A push plate on the back of a delivery robot swings on a level hinge, and this part holds that hinge off an upright steel panel. Two M4 threads in the panel, 11 mm either side of the middle, are the datum. The hinge's axis lies 22 mm above them and 30.2 mm out from the panel's face. The swinging arm is 45 mm wide, with a 4 mm pin pressed into each end from outside, standing out 3 mm. The arm reaches through an opening in the panel that starts 16 mm above the threads. It swings 2.6 degrees in and 90 out. A 31 N push low on the plate, which a button answers with 15 N, leaves 16 N on the hinge. The shell is 48 mm from the panel at the hinge's height, and some 40 mm higher it is round: 33 mm away in the middle, and 31.7 mm where the open arm's edges rest on it. 2,000 a year.

The hinge has to stand level with the panel's opening, where there is nothing to screw to. So the base stays below, and two cheeks reach up and out to the axis. That makes a channel, laser-cut from 2.28 mm galvanised steel and bent twice.

The base is 24 mm high and ends 12 mm above the screws, short of the opening. The cheeks are 45.4 mm apart inside, which leaves the arm 0.2 mm on each side. Ordinary bending can be out by 0.3 mm in width and half a degree in each cheek, which could bring the eyes 0.8 mm closer and pinch the arm. So the drawing must hold the cheeks to between 45.2 and 46 mm apart, measured inside at the eyes. Their 4.2 mm eyes let the pins turn freely, and also let them be pressed into the arm through the cheeks once the arm is in place.

Each eye has a 6 mm outer radius, so 3.9 mm of metal surrounds the hole. For a 16 N load the sheet could be thinner, but the cheeks are also the pins' only bearing, and wear counts there.

The model, in build123d:

```python
"""Hinge bracket. A channel on the steel panel, whose cheeks rise to the push plate's hinge.

The origin lies on the panel's face, midway between the two threads; y points up, and z out from the panel.
Names that end in _Y and _Z hold places in the robot, where y runs out from the panel and z up."""

import math
from build123d import *

SIDES = (1, -1)  # right, left, seen from outside


def sin(degrees):
    return math.sin(math.radians(degrees))


def cos(degrees):
    return math.cos(math.radians(degrees))


CLEAR = {3: 3.4, 4: 4.5, 5: 5.5, 6: 6.6, 8: 9}  # ISO 273 medium
THIN = 1.52
SHEET = 2.28
HEAVY = 3.42
BEND_R = {THIN: 2, SHEET: 3, HEAVY: 4}
WALL = 3
PANEL_R = 202
SERVICE_Y = 166
ARM_W = 45
ARM_T = 3
HINGE_Y, HINGE_Z = math.sqrt((PANEL_R - WALL) ** 2 - ARM_W ** 2 / 4) - ARM_T / 2, 362  # with the plate swung 90 degrees out, the arm lies against the inside of the round shell
HINGE_PLAY = 0.2
HINGE_FOOT_Z = 340
HINGE_SCREW_X = 11
BRACKET_W = 24
DOWEL_D = 4
HINGE_EYE, HINGE_EYE_R, HINGE_HALF = (HINGE_Z - HINGE_FOOT_Z, HINGE_Y - SERVICE_Y), 6, (ARM_W + SHEET) / 2 + HINGE_PLAY
HINGE_LINE = [(-HINGE_HALF, HINGE_EYE[1] + HINGE_EYE_R + 1), (-HINGE_HALF, SHEET / 2), (HINGE_HALF, SHEET / 2), (HINGE_HALF, HINGE_EYE[1] + HINGE_EYE_R + 1)]


def holes(d, points):
    with BuildSketch() as pattern:
        with Locations(*points):
            Circle(d / 2)
    return pattern.sketch


def folded(line, t, width):
    """Sheet that is bent along a middle line in the XZ plane, its width along y."""
    with BuildPart() as sheet:
        with BuildSketch(Plane.XZ):
            with BuildLine():
                FilletPolyline(*line, radius=BEND_R[t] + t / 2)
            trace(line_width=t)
        extrude(amount=width / 2, both=True)
    return sheet.part


with BuildPart() as bracket:
    with BuildSketch(Plane.YZ):
        (y, z), half = HINGE_EYE, BRACKET_W / 2
        rim = [(y + HINGE_EYE_R * cos(a), z + HINGE_EYE_R * sin(a)) for a in (-35, 135)]
        Polygon((-half, 0), (half, 0), (half, 9), *rim, (-half, 9), align=None)
        with Locations(HINGE_EYE):
            Circle(HINGE_EYE_R)
            Circle((DOWEL_D + HINGE_PLAY) / 2, mode=Mode.SUBTRACT)
    extrude(amount=ARM_W, both=True)
    add(folded(HINGE_LINE, SHEET, 4 * BRACKET_W), mode=Mode.INTERSECT)
    extrude(holes(CLEAR[4], [(s * HINGE_SCREW_X, 0) for s in SIDES]), SHEET, mode=Mode.SUBTRACT)

result = bracket.part
```
